This part stands in a robot nest, carries a block of magnets and guides a microplate down over it. 200 a year; no tooling budget.

- Nest: takes a footprint of 127.76 x 85.48 mm, within 0.25. Outside guides are 10 mm high; a square-cornered centre pad is 110 x 74 x 8 mm. Allow 0.5 mm of shift.
- Magnet block: 128.2 x 85.2 mm, lying flat. It needs 0.1 mm of room at each end and 0.5 mm at each side.
- Four M4 x 6 set screws, held in this part, press on the block's long edges 46.5 mm either side of centre and 3.5 mm above its underside, with 375 N each.
- Microplate: same footprint as the nest takes. It rests 6.5 to 7 mm above the block's underside, arrives up to 2 mm off centre and must end within 0.6 mm.
- 60 mm free on each long side for fingers.
- 50 N from above, on the block; wiped with ethanol; under 340 g.

The plate and the nest share one footprint, so the guides must stand outside the foot, on a wider tray. I mill foot, tray and eight fingers from one piece of 6061-T6: no joints to locate and no mould to pay for.

The block's size plus its room sets the finger faces 128.4 and 86.2 mm apart. The smallest plate then moves at most 0.49 mm from centre. Slopes at the top catch another 2.5 mm a side. The long sides keep 83.5 mm free between fingers.

Side fingers are 6 mm thick for the M4 threads; end fingers, without screws, are 3 mm. Screw thrust bends the 3 mm tray where it overhangs the foot, so a 3 mm radius fills that corner. It starts 11 mm up, above the nest guides.

The hollow, 119 x 77 x 10 mm, clears the pad and its shift, and saves about 246 g. That leaves about 290 g.

The part in FreeCAD (millimetres):

```python
"""Base."""

from math import radians, tan

import FreeCAD as App
import Part
from FreeCAD import Vector

FOOT_L, FOOT_W, FOOT_H, FOOT_R = 127.76, 85.48, 14, 2  # ANSI/SLAS 1 microplate footprint
HOLLOW_L, HOLLOW_W, HOLLOW_H, HOLLOW_R = 119, 77, 10, 7  # clears a nest's pad of 111 x 75 with square corners
TRAY_T, TRAY_R = 3, 1.5  # the tray needs a robot deck of 164 x 107 pitch, or a free nest beside it
ROOT_R = 3  # under the overhang of the tray, which carries the thrust of the set screws
NEST_L, NEST_W = 128.4, 86.2  # between the fingers: nest for an ANSI/SLAS 1 microplate
FINGER_W, FINGER_H = 9.5, 17
SIDE_FINGER_T, SIDE_FINGER_X = 6, 46.5
END_FINGER_T, END_FINGER_Y = 3, 25.4
LEAD_IN, LEAD_ANGLE = 2.5, 30
SET_D = 4
SET_RISE, SET_MOUTH_D = 3.5, 4.2
TRAY_L, TRAY_W = NEST_L + 2 * END_FINGER_T, NEST_W + 2 * SIDE_FINGER_T
TRAY_Z = FOOT_H + TRAY_T
TOP_Z = TRAY_Z + FINGER_H
SET_Z = TRAY_Z + SET_RISE
LEAD_H = LEAD_IN / tan(radians(LEAD_ANGLE))
SET_PLACES = [(i * SIDE_FINGER_X, side) for side in (-1, 1) for i in (-1, 1)]


def rounded_box(length, width, height, radius, z=0):
    """Box centred on the Z axis, with rounded upright edges."""
    box = Part.makeBox(length, width, height, Vector(-length / 2, -width / 2, z))
    upright = [e for e in box.Edges if abs(e.Vertexes[0].Z - e.Vertexes[1].Z) > 1e-6]
    return box.makeFillet(radius, upright)


def finger_outline(inner, thickness):
    """Side view of a guide finger: an upright face with a lead-in above it."""
    outer = inner + thickness
    return [(inner, TRAY_Z), (outer, TRAY_Z), (outer, TOP_Z), (inner + LEAD_IN, TOP_Z), (inner, TOP_Z - LEAD_H)]


def finger(points, direction):
    """Guide finger from the corners of its side view."""
    return Part.Face(Part.makePolygon(points + points[:1])).extrude(direction * FINGER_W)


base = rounded_box(FOOT_L, FOOT_W, FOOT_H, FOOT_R)
base = base.cut(rounded_box(HOLLOW_L, HOLLOW_W, HOLLOW_H, HOLLOW_R))
base = base.fuse(rounded_box(TRAY_L, TRAY_W, TRAY_T, TRAY_R, FOOT_H)).removeSplitter()
root_edges = [
    e
    for e in base.Edges
    if all(abs(v.Z - FOOT_H) < 1e-4 for v in e.Vertexes)
    and abs(e.CenterOfMass.x) < FOOT_L / 2 + 0.01
    and abs(e.CenterOfMass.y) < FOOT_W / 2 + 0.01
]
base = base.makeFillet(ROOT_R, root_edges)

# Thick fingers on the long sides, thin ones on the ends
fingers = []
for side in (-1, 1):
    for i in (-1, 1):
        x = i * SIDE_FINGER_X - FINGER_W / 2
        points = [Vector(x, side * y, z) for y, z in finger_outline(NEST_W / 2, SIDE_FINGER_T)]
        fingers.append(finger(points, Vector(1, 0, 0)))
        y = i * END_FINGER_Y - FINGER_W / 2
        points = [Vector(side * x, y, z) for x, z in finger_outline(NEST_L / 2, END_FINGER_T)]
        fingers.append(finger(points, Vector(0, 1, 0)))
base = base.multiFuse(fingers).removeSplitter()

# M4 threads through the thick fingers
for x, side in SET_PLACES:
    mouth = Vector(x, side * TRAY_W / 2, SET_Z)
    inward = Vector(0, -side, 0)
    hole = Part.makeCylinder(SET_D / 2, SIDE_FINGER_T, mouth, inward)
    countersink = Part.makeCone(SET_MOUTH_D / 2, 0, SET_MOUTH_D / 2, mouth, inward)
    base = base.cut(hole.fuse(countersink))

result = base
Part.show(result)
```
